On the outside of a mill's moving upright, leads come through a 60 x 28 mm window and have to be shared out to five panel sockets and four M8 cable glands. The part covers the window and carries them. The upright is a 25 mm aluminium plate that may be tapped. From the window's middle, the plate's front edge is 54 mm ahead, and a motor mount begins 50 mm above. Two M6 screw heads lie 0.5 mm under the plate's face in 11 mm counterbores, 38 mm above the middle and 8 and 54 mm behind it. Sockets fit 12.2 mm holes in a wall of up to 3 mm, reach 6.5 mm behind it and take plugs with 15 mm rings; the glands' threads are 4 mm long. The upright moves at 60 mm/s among chips. Forty are needed a year.

Nine outlets set the face: 120 x 82 mm, with three sockets on top, two in the middle and the four glands along the bottom edge, where their leads can hang. That leaves 9 mm to the motor mount.

I mill it from 6061, because the glands then screw straight into the 3 mm face. The box is 18 mm deep, which keeps 8.5 mm behind the sockets for wires. Four M4 screws go through corner bosses into the plate, on 86 x 70 mm. The bosses are 22 mm long, so that the front screws stay 11 mm inside the plate's edge.

The box itself stands 6 mm past that edge. A 3 mm front wall would leave a 3 mm slit into its hollow, so I make that wall 9 mm thick, and it bears on the plate's last 3 mm. The top wall also crosses the counterbore that is 8 mm behind the middle, and fine chips could get in over the screw's head through a 0.5 mm gap. Once that screw is tight, its counterbore is filled with neutral-cure silicone and wiped flush with the plate, and then the box goes on. Whoever has to retighten the screw takes the box off and picks the silicone out of the head.

CAD program (FreeCAD, mm):

```python
"""Connector box."""

import FreeCAD as App
import Part
from FreeCAD import Vector

CLEARANCE = {2: 2.2, 2.5: 2.7, 3: 3.4, 4: 4.5, 5: 5.5, 6: 6.6}
COUNTERBORE = {2: 4.2, 2.5: 5.2, 3: 6.2, 4: 7.8, 5: 9.5, 6: 11}
BOX_WALL, BOX_BOSS = 3, 6
GX_HOLE = 12.2  # GX12 socket
X_BOX = (120, 82, 18)
X_BOX_BOSS = 17
X_BOX_FRONT = 9  # the front wall: 6 past the upright's edge, and 3 that bear on it


def size(span):
    return abs(span[1] - span[0])


def both(half, centre=0):
    return centre - half, centre + half


def block(x, y, z, radius):
    """A box over three spans, with its upright edges rounded."""
    solid = Part.makeBox(size(x), size(y), size(z), Vector(min(x), min(y), min(z)))
    upright = [e for e in solid.Edges if e.BoundBox.ZLength > size(z) / 2]
    return solid.makeFillet(radius, upright)


def drill(shape, places, d, depth):
    """Holes from each place down along -z."""
    return shape.cut([Part.makeCylinder(d / 2, depth, place - Vector(0, 0, depth)) for place in places])


def corners(u, v, z=0):
    return [Vector(a, b, z) for a in both(u / 2) for b in both(v / 2)]


def box_corners(box, z, inset=BOX_BOSS):
    return corners(box[0] - 2 * inset, box[1] - 2 * BOX_BOSS, z)


X_BOX_SCREW, X_BOX_SCREW_LENGTH = 4, 25
X_BOX_SCREWS = box_corners(X_BOX, -2, X_BOX_BOSS)
X_SOCKETS = [Vector(x, y, 0) for x, y in ((-26, 24), (-2, 24), (22, 24), (-34, 0), (22, 0))]
X_GLANDS = [Vector(x, -24, 0) for x in (-32, -16, 0, 16)]


def box_shell(box, inset=BOX_BOSS, front=BOX_WALL):
    """A box milled from the back, with a boss in each corner; its face is z = 0 and its front wall is at -x."""
    w, h, deep = box
    shell = block(both(w / 2), both(h / 2), (-deep, 0), 3)
    for dw, dh in ((BOX_WALL, 2 * BOX_BOSS - 1), (inset + BOX_BOSS - 1, BOX_WALL)):
        shell = shell.cut(block((max(dw, front) - w / 2, w / 2 - dw), both(h / 2 - dh), (-deep, -BOX_WALL), 5.5))
    return shell.removeSplitter()


box = box_shell(X_BOX, X_BOX_BOSS, X_BOX_FRONT)  # the counterbore under its top wall is filled with silicone first
box = drill(box, X_BOX_SCREWS, CLEARANCE[X_BOX_SCREW], X_BOX_SCREW_LENGTH)
box = drill(box, [place + Vector(0, 0, 2) for place in X_BOX_SCREWS], COUNTERBORE[X_BOX_SCREW], 2)
box = drill(box, X_SOCKETS, GX_HOLE, BOX_WALL)
box = drill(box, X_GLANDS, 8, BOX_WALL)

result = box.removeSplitter()
Part.show(result)
```
